Four legs of a field-robot truss must stand on one slewing ring. Datum is the ring's axis, with X and Y parallel to the square of the legs. Each leg ends in an M12 stud, on a 240 mm square, with its nut underneath. The ring lies below: 315 mm outside, with eight M8 threads on a 280 mm circle, the first at 22.5° from X. Also underneath are an encoder ring, 102 mm across, with three M4 screws on an 80 mm circle from 60°, and a 30 mm stop held by an M10 screw at X = 68. Cables pass up a 60 mm way in the middle. The joint carries 1.8 kN down and 0.8 kN m in any direction, outdoors. The year's need is four.

Everything meets on two parallel faces, so a flat 10 mm plate of 6061-T6 does it: laser-cut, with the small holes drilled and tapped in a jig.

The worst leg carries 0.8 / 0.339 + 1.8 / 4 = 2.8 kN, 40 mm outside the line through its two nearest ring bolts. About 142 mm of plate bends there, with 48 MPa, far below the alloy's yield. The thickness also gives the M10 stop screw and the M4 screws 10 mm of thread.

The outline is 296 mm square with 28 mm corners centred on the studs, so each stud has 28 mm of plate round it. The studs lie 170 mm from the axis, so their nuts just pass outside the ring. Their holes are 14 mm, which lets four welded legs find their places. The bore is 60 mm for the cables.

The model, in CadQuery:

```python
"""Foot plate."""

import math
import cadquery as cq

GRID = 240
HALF = GRID / 2
STUB_HOLE = 14
POST_BORE = 60
SLEW_OUTER_PCD = 280
SLEW_BOLTS = 8
FOOT_W = 296
FOOT_T = 10
DOG_R = 68
ENCODER_PCD = 80
PASS = {3: 3.4, 4: 4.5, 5: 5.5, 6: 6.6, 8: 9, 10: 11, 12: 13}


def polar(radius, angle):
    return radius * math.cos(math.radians(angle)), radius * math.sin(math.radians(angle))


def circle_of(count, diameter, start=0):
    return [polar(diameter / 2, start + k * 360 / count) for k in range(count)]


plate = (
    cq.Workplane("XY")
    .rect(FOOT_W, FOOT_W)
    .extrude(FOOT_T)
    .edges("|Z")
    .fillet(FOOT_W / 2 - HALF)
)

top = plate.workplane(offset=FOOT_T, origin=(0, 0, 0)) if False else cq.Workplane("XY")
plate = plate.cut(top.circle(POST_BORE / 2).extrude(FOOT_T))
plate = plate.cut(
    cq.Workplane("XY").rarray(GRID, GRID, 2, 2).circle(STUB_HOLE / 2).extrude(FOOT_T)
)
plate = plate.cut(
    cq.Workplane("XY")
    .pushPoints(circle_of(SLEW_BOLTS, SLEW_OUTER_PCD, 22.5))
    .circle(PASS[8] / 2)
    .extrude(FOOT_T)
)
plate = plate.cut(
    cq.Workplane("XY").pushPoints(circle_of(3, ENCODER_PCD, 60)).circle(4 / 2).extrude(FOOT_T)
)
plate = plate.cut(cq.Workplane("XY").center(DOG_R, 0).circle(10 / 2).extrude(FOOT_T))

result = plate
```
